The upper arm links a robot's shoulder to its elbow, on one side only. Measure up from the shoulder axis, and in or out from the shoulder reducer's face.

- Shoulder reducer: 160 mm output, twelve M10 on 132, 6 mm dowel at radius 44.
- Elbow reducer: parallel axis 730 up, face 17 in; 118 mm output, eight M10 on 90, dowel at radius 45. Dowels scatter ±0.09 mm.
- Shoulder housing, radius 125, ends 6 in. Elbow housing, radius 104, ends 25 in.
- Three 12 mm cables enter outside the shoulder and leave outside the elbow, under lids of 192 and 144 mm with six M5 on 177 and 131. A 4 mm earth wire comes in with them and ends on an M6 screw in the shoulder hub.
- At each joint's zero, a 6 mm setting pin goes along the arm's centreline into the housing: 65 in at the shoulder, 39 in at the elbow.
- Each reducer's grease drains through the arm, from the 41 mm bore in its output.
- Buffers strike the front edge 90 and 663 up, 27 out. Two more strike rearward faces 14 behind the centreline: 154 up and 32 in; 607 up and 23 in.

Peak torque is 3,060 N m at the shoulder. Lightness matters. 300 a year.

Light, hollow and 300 a year points to a sand casting in A356, round one core and treated to T6. Both reducer seats are cut in one set-up, which keeps the axes parallel.

The body is a closed box 64 mm thick with walls of about 11. It narrows to 143 mm at the waist, where the section modulus is about 130 cm³, so 3,060 N m gives 24 MPa. The cables run inside.

Each seat is 3 mm deep and 0.06 mm over the reducer's nominal output. It alone centres the arm: the dowels enter radial slots that are 1 mm longer than wide. Openings of 160 and 116 mm on the outside let the M10 screws in, onto floors 19 mm thick.

Two lugs reach inward to the rear buffers. At the shoulder lug the force is 3,060 / 0.154 = 20 kN, 31 mm from the root. A root 53 mm deep and 32 wide keeps that to 41 MPa, so I buttress it forward.

The part in build123d (millimetres):

```python
"""Upper arm. z runs up from the shoulder axis, and y outward, with the shoulder reducer's face at y = 107; the front looks to -x. J2 is the shoulder, J3 the elbow."""

import functools
import math
from typing import NamedTuple
from build123d import *

UPPER_ARM = 730
DRAFT, EDGE, SLIP, TIGHT = 1, 0.5, 0.04, 0.02  # foundry draft; broken edges; what a spigot is under its seat; press fits
WIDE = 0.06
PITCH = {3: 0.5, 4: 0.7, 5: 0.8, 6: 1, 8: 1.25, 10: 1.5, 12: 1.75, 20: 2.5}
TAP_DRILL = {3: 2.5, 4: 3.3, 5: 4.2, 6: 5, 8: 6.8, 10: 8.5, 12: 10.2, 20: 17.5}
CLEARANCE = {3: 3.4, 4: 4.5, 5: 5.5, 6: 6.6, 8: 9, 10: 11, 12: 13.5, 20: 22}
COUNTERBORE = {3: 6, 4: 8, 5: 9.5, 6: 11}
DOWEL_D = 6
DOWEL_L = 16
DOWEL_TRAVEL = 1  # a dowel that stands in a reducer's output enters a radial slot in the link, which its seat alone centres
ZERO_PIN = 6
PLUG_M = 10
PLUG_PITCH = 1
PORT_THREAD = 13
GREASE_WAY = 6


def polar(radius, angle, centre=(0, 0)):
    return centre[0] + radius * math.cos(math.radians(angle)), centre[1] + radius * math.sin(math.radians(angle))


def circle(pcd, count, centre=(0, 0), start=0.5):
    """A bolt circle that starts half a pitch off its first axis."""
    return [polar(pcd / 2, (k + start) * 360 / count, centre) for k in range(count)]


def corners(a, b, centre=(0, 0)):
    return [(centre[0] + i * a / 2, centre[1] + j * b / 2) for i, j in ((1, 1), (-1, 1), (-1, -1), (1, -1))]


def shifted(points, centre):
    return [(a + centre[0], b + centre[1]) for a, b in points]


class Cycloid(NamedTuple):
    """A cycloidal reducer. Depths run back from the carrier's face."""

    flange_d: float
    pilot_d: float
    carrier_d: float
    bore: float
    length: float
    flange: tuple
    seal_depth: float
    case_bolts: list
    case_m: int
    carrier_bolts: list
    carrier_m: int
    dowel: list
    face_seal_d: float


J2_GEAR = Cycloid(221, 186, 160, 41, 80, (25, 49), 62, circle(204, 16), 10, circle(132, 12), 10, [(44, 0)], 60)  # size 125N
J3_GEAR = Cycloid(159, 136, 118, 41, 65, (23, 43), 53, circle(148, 16), 6, circle(90, 8), 10, [(-45, 0)], 50)  # size 42N
EARTH_DEPTH = 13.5
J2_FACE = 107
ARM_R, ARM_FLANK_R, ARM_Y, ARM_ROUND, ARM_WALL = (116, 87), 2300, (106, 170), 12, 11
HUB_Z, HUB_BOSS_D, HUB_FACE = (0, UPPER_ARM), (204, 160), (104, 87)
HUB_OPENING = (160, 116)
HUB_FLOOR = (126, 109)
CAP_D = (192, 144)
CAP_Y = 178
CAP_RELIEF_D, CAP_RELIEF_DEPTH = [d - 6 for d in CAP_D], CAP_Y - ARM_Y[1]  # the core rises under each cap boss, for an even wall
CAP_BOLTS = (circle(177, 6), circle(131, 6))
HUB_INSIDE, DRAIN_Y, DRAIN_R, DRAIN_RIB_W = (128, 117), (117, 99.5), 14, 24  # each hub's grease drain runs out sideways, between two screws
ARM_EARTH = (30, -24)
HOLD_DOWN_D = 13  # two screw holes in each hub are wider, as they take the heads that hold the casting on the machine
STOP_LUGS = ((152, 30, 39), (UPPER_ARM - 123, 56, 30))  # each one's place along the arm, the y of its tip, and its buttress ahead of the arm's middle
STOP_LUG_FACE, STOP_LUG_TIP, STOP_LUG_H, LUG_PIN_IN = 14, 18, 32, 12  # the rear face meets the buffer
LUG_BACKING = 72  # the wall is thickened over this length behind each lug
GATE_FLAT = 2 - ARM_R[0]  # a flat where the gate is milled off
J3_FACE = 90
WAYS = {"+X": (1, 0, 0), "-X": (-1, 0, 0), "+Y": (0, 1, 0), "-Y": (0, -1, 0), "+Z": (0, 0, 1), "-Z": (0, 0, -1)}


def point(way, level, at=(0, 0)):
    """level is the coordinate along way's axis; at gives the other two in the order x, y, z."""
    xyz = list(at)
    xyz.insert("XYZ".index(way[1]), level)
    return Vector(*xyz)


def spot(way, level, at=(0, 0)):
    """A place on a face, with z out of the face."""
    return Plane(point(way, level, at), (0, 1, 0) if way[1] == "X" else (1, 0, 0), WAYS[way]).location


def spots(way, level, pattern):
    return [spot(way, level, at) for at in pattern]


def side_plane(y):
    return Plane.XZ.offset(-y)


def broken(profile, edge=EDGE):
    """A closed profile of (diameter, z), anticlockwise, with its outside corners chamfered. A third number is that corner's own chamfer."""
    out = []
    for k, (d, z, *own) in enumerate(profile):
        here = Vector(d / 2, z)
        before, after = (Vector(p[0] / 2, p[1]) - here for p in (profile[k - 1], profile[(k + 1) % len(profile)]))
        size = own[0] if own else edge
        if d and size and after.normalized().cross(before.normalized()).Z > 0.9:
            out += [(2 * p.X, p.Y) for p in (here + before.normalized() * size, here + after.normalized() * size)]
        else:
            out.append((d, z))
    return out


def outline(points, plane=Plane.XY, radius=0):
    with BuildSketch(plane) as sketch:
        Polygon(*points, align=None)
        if radius:
            fillet(sketch.vertices(), radius)
    return sketch.sketch


def section(profile, edge=EDGE):
    """The half section of a turned piece."""
    return outline([(d / 2, z) for d, z in broken(profile, edge)], Plane.XZ)


def oblong(size, plane, at=(0, 0), radius=0):
    return outline(corners(*size, at), plane, radius)


def disc(d, plane, at=(0, 0)):
    with BuildSketch(plane) as sketch:
        with Locations(at):
            Circle(d / 2)
    return sketch.sketch


def stadium(radius, length, plane, at=(0, 0)):
    with BuildSketch(plane) as sketch:
        with Locations(at):
            SlotCenterToCenter(length, 2 * radius)
    return sketch.sketch


class Holes(NamedTuple):
    """A pattern of holes, drilled from the side way into the face at level."""

    way: str
    level: float
    at: list
    d: float
    depth: float
    kind: str = "drill"  # or "tap", "ream"
    through: bool = False
    sink: tuple = ()  # counterbore: diameter, depth
    fine: float = 0  # the pitch of a fine thread
    run: float = 0  # the tap drill runs on to this depth
    cone: float = 0  # diameter of a countersink
    frame: Location = Location()  # of a hole that stands at a slant

    @property
    def pitch(self):
        return self.fine or PITCH[self.d]

    @property
    def places(self):
        return [self.frame * place for place in spots(self.way, self.level, self.at)]


class Bore(NamedTuple):
    """A machined round seat, from the face at level down to floor."""

    way: str
    level: float
    floor: float
    d: float
    at: tuple = (0, 0)
    lead: float = EDGE
    island: float = 0  # diameter of a boss that stays in its middle


def tapped(way, level, at, m, depth, through=False):
    return Holes(way, level, at, m, depth, "tap", through)


def clear(way, level, at, m, depth, sink=0):
    return Holes(way, level, at, CLEARANCE[m], depth, "drill", True, (COUNTERBORE[m], sink) if sink else ())


def reamed(way, level, at, depth, d=DOWEL_D, through=False, tight=False):
    return Holes(way, level, at, d - TIGHT * tight, depth, "ream", through)


ONE_HOLE = ("+Z", 0, [(0, 0)])


def radial(radius, angle, y, centre=(0, 0)):
    """A place on a round face whose axis lies along y."""
    return Plane(point("+Y", y, polar(radius, angle, centre)), (0, 1, 0), point("+Y", 0, polar(1, angle))).location


def port(place, run, cone=0):
    """A grease port at the mouth of a long passage."""
    return tapped(*ONE_HOLE, PLUG_M, PORT_THREAD)._replace(fine=PLUG_PITCH, run=run, cone=cone, frame=place)


def pilot_drill(holes):
    """Diameter and full-diameter depth of the drill that goes first."""
    if holes.kind == "tap":
        return holes.d - holes.fine if holes.fine else TAP_DRILL[holes.d], max(holes.run, holes.depth + 2.5 * holes.pitch)
    return (round(holes.d - 0.2, 1), holes.depth + 1) if holes.kind == "ream" else (holes.d, holes.depth)


def sink_holes(d, depth):
    Cylinder(d / 2, depth, align=(Align.CENTER, Align.CENTER, Align.MAX), mode=Mode.SUBTRACT)


def drill(*patterns):
    for holes in patterns:
        with Locations(*holes.places):
            sink_holes(holes.d, holes.depth)
            if holes.kind != "drill" and not holes.through:
                sink_holes(*pilot_drill(holes))
            if holes.sink:
                sink_holes(*holes.sink)
            if holes.cone:
                Cone(0, holes.cone / 2, holes.cone / 2, align=(Align.CENTER, Align.CENTER, Align.MAX), mode=Mode.SUBTRACT)


def bore(*seats):
    for seat in seats:
        depth, place = abs(seat.level - seat.floor), spot(seat.way, seat.level, seat.at)
        mouth = [(seat.d, -seat.lead), (seat.d + 2 * seat.lead, 0)] if seat.lead else [(seat.d, 0)]
        revolve(place * section([(seat.island, -depth), (seat.d, -depth), *mouth, (seat.island, 0)], 0), Axis(place), mode=Mode.SUBTRACT)


def dowel_slot(way, level, at, d=DOWEL_D, length=DOWEL_L):
    """It takes half of a dowel that stands on the x axis of its joint."""
    return Bore(way, level, level - sum(WAYS[way]) * (length / 2 + 0.5), d + SLIP, at[0])


def slot_outline(slot, wider=0):
    """It looks into the piece."""
    return stadium(slot.d / 2 + wider, DOWEL_TRAVEL, -Plane(spot(slot.way, slot.level, slot.at)))


def cut_slots(*slots):
    for slot in slots:
        extrude(slot_outline(slot), abs(slot.level - slot.floor), mode=Mode.SUBTRACT)
        extrude(slot_outline(slot, slot.lead), 2 * slot.lead, taper=45, mode=Mode.SUBTRACT)


FLANK_Z = ((ARM_FLANK_R + ARM_R[0]) ** 2 - (ARM_FLANK_R + ARM_R[1]) ** 2 + UPPER_ARM**2) / (2 * UPPER_ARM)
FLANK_CENTRE = Vector(math.sqrt((ARM_FLANK_R + ARM_R[0]) ** 2 - FLANK_Z**2), FLANK_Z)  # of the upper arm's hollow flank
ARM_PARTING = sum(ARM_Y) / 2
HUB_GEARS, HUB_SEAT = (J2_GEAR, J3_GEAR), (J2_FACE, J3_FACE)
ARM_BORES, ARM_HOLES, ARM_SLOTS = {}, {}, {}
DRAINS = ((270, -GATE_FLAT), (0, HUB_BOSS_D[1] / 2))  # the way each drain leaves its hub, and the radius of its mouth
for n, joint in enumerate(("J2", "J3")):
    hub, (angle, mouth), (lug_z, lug_tip, _) = (0, HUB_Z[n]), DRAINS[n], STOP_LUGS[n]
    ARM_BORES[f"{joint} carrier seat"] = Bore("-Y", HUB_FACE[n], HUB_SEAT[n], HUB_GEARS[n].carrier_d + WIDE, hub)
    ARM_BORES[f"{joint} opening"] = Bore("+Y", CAP_Y, HUB_INSIDE[n], HUB_OPENING[n], hub)
    ARM_BORES[f"{joint} screw seat"] = Bore("+Y", HUB_INSIDE[n], HUB_FLOOR[n], HUB_OPENING[n], hub, 0)
    ARM_HOLES[f"{joint} grease way"] = Holes("-Y", HUB_SEAT[n], [polar(DRAIN_R, angle, hub)], GREASE_WAY, DRAIN_Y[n] - HUB_SEAT[n])
    ARM_HOLES[f"{joint} drain"] = port(radial(mouth, angle, DRAIN_Y[n], hub), mouth - DRAIN_R + GREASE_WAY)
    ARM_HOLES[f"{joint} zero hole"] = reamed("+Z", lug_z + STOP_LUG_H / 2, [(0, lug_tip + LUG_PIN_IN)], STOP_LUG_H, ZERO_PIN, True)
    screws = clear("-Y", HUB_SEAT[n], shifted(HUB_GEARS[n].carrier_bolts, hub), 10, HUB_FLOOR[n] - HUB_SEAT[n])
    opposite = screws.at[::len(screws.at) // 2]
    ARM_HOLES[f"{joint} carrier screws"] = screws._replace(at=[at for at in screws.at if at not in opposite])
    ARM_HOLES[f"{joint} hold-down holes"] = screws._replace(at=opposite, d=HOLD_DOWN_D)
    ARM_SLOTS[f"{joint} dowel slot"] = dowel_slot("-Y", HUB_SEAT[n], shifted(HUB_GEARS[n].dowel, hub))
    ARM_HOLES[f"{joint} cap screws"] = tapped("+Y", CAP_Y, shifted(CAP_BOLTS[n], hub), 5, CAP_Y - ARM_Y[1] + ARM_WALL + 1, True)
ARM_HOLES["earth screw"] = tapped("+Y", HUB_FLOOR[0], [ARM_EARTH], 6, EARTH_DEPTH)


def arm_outline(y, inset=0):
    """Two hubs, joined by hollow flanks that touch both."""
    a, b = (Vector(0, h) + (FLANK_CENTRE - Vector(0, h)).normalized() * (r - inset) for h, r in zip(HUB_Z, ARM_R))
    waist = FLANK_CENTRE - Vector(ARM_FLANK_R + inset, 0)
    flip = lambda p: Vector(-p.X, p.Y)
    with BuildSketch(side_plane(y)) as sketch:
        with BuildLine():
            ThreePointArc(flip(a), (0, inset - ARM_R[0]), a)
            ThreePointArc(a, waist, b)
            ThreePointArc(b, (0, UPPER_ARM + ARM_R[1] - inset), flip(b))
            ThreePointArc(flip(b), flip(waist), flip(a))
        make_face()
    return sketch.sketch


@functools.cache
def upper_arm_body():
    with BuildPart() as part:
        extrude(arm_outline(ARM_PARTING), ARM_PARTING - ARM_Y[0], taper=2 * DRAFT)
        extrude(arm_outline(ARM_PARTING), ARM_Y[1] - ARM_PARTING, dir=(0, 1, 0), taper=2 * DRAFT)
        fillet(part.edges().group_by(Axis.Y)[0] + part.edges().group_by(Axis.Y)[-1], ARM_ROUND)
        for z, boss_d, face, cap_d in zip(HUB_Z, HUB_BOSS_D, HUB_FACE, CAP_D):
            extrude(disc(boss_d, side_plane(ARM_Y[0] + 6), (0, z)), ARM_Y[0] + 6 - face, taper=3 * DRAFT)
            extrude(disc(cap_d + 2, side_plane(ARM_Y[1] - 2), (0, z)), CAP_Y - ARM_Y[1] + 2, dir=(0, 1, 0), taper=5 * DRAFT)
        for z, tip, buttress in STOP_LUGS:
            sections = (ARM_Y[0], buttress, 0), (tip, STOP_LUG_TIP, (ARM_Y[0] - tip) * math.tan(math.radians(1.2 * DRAFT)))
            loft([oblong((STOP_LUG_FACE + front - less, STOP_LUG_H - 2 * less), side_plane(y), ((STOP_LUG_FACE - front - less) / 2, z), 4) for y, front, less in sections], ruled=True)
            lug = part.edges(Select.LAST).filter_by(lambda e: abs(e.center().Z - z) < STOP_LUG_H and abs(e.center().X) < buttress + 1).group_by(Axis.Y)
            fillet(lug[-1], 5)
            chamfer(lug[0], 2)
    return part.part


@functools.cache
def upper_arm_room():
    with BuildPart() as part:
        extrude(arm_outline(ARM_Y[1] - ARM_WALL, ARM_WALL + 1), ARM_Y[1] - ARM_Y[0] - 2 * ARM_WALL)
        fillet(part.edges().group_by(Axis.Y)[0] + part.edges().group_by(Axis.Y)[-1], 5)
        extrude(disc(HUB_OPENING[0] + 8, side_plane(HUB_INSIDE[0])), HUB_INSIDE[0] - ARM_Y[0], taper=-30, mode=Mode.SUBTRACT)
        extrude(oblong((DRAIN_RIB_W, ARM_R[0]), side_plane(HUB_INSIDE[0]), (0, -ARM_R[0] / 2)), HUB_INSIDE[0] - ARM_Y[0], taper=-10, mode=Mode.SUBTRACT)
        for z, _, _ in STOP_LUGS:
            extrude(oblong((2 * ARM_R[0], LUG_BACKING - 2 * ARM_WALL), side_plane(HUB_INSIDE[0] - 2), (0, z)), ARM_WALL, taper=-45, mode=Mode.SUBTRACT)
        for z, d in zip(HUB_Z, CAP_RELIEF_D):
            extrude(disc(d, side_plane(ARM_Y[1] - ARM_WALL), (0, z)), CAP_RELIEF_DEPTH, dir=(0, 1, 0), taper=45)
    return part.part


with BuildPart() as part:
    add(upper_arm_body())
    add(upper_arm_room(), mode=Mode.SUBTRACT)
    split(bisect_by=Plane.XY.offset(GATE_FLAT))
    bore(*ARM_BORES.values())
    drill(*ARM_HOLES.values())
    cut_slots(*ARM_SLOTS.values())

result = part.part
```
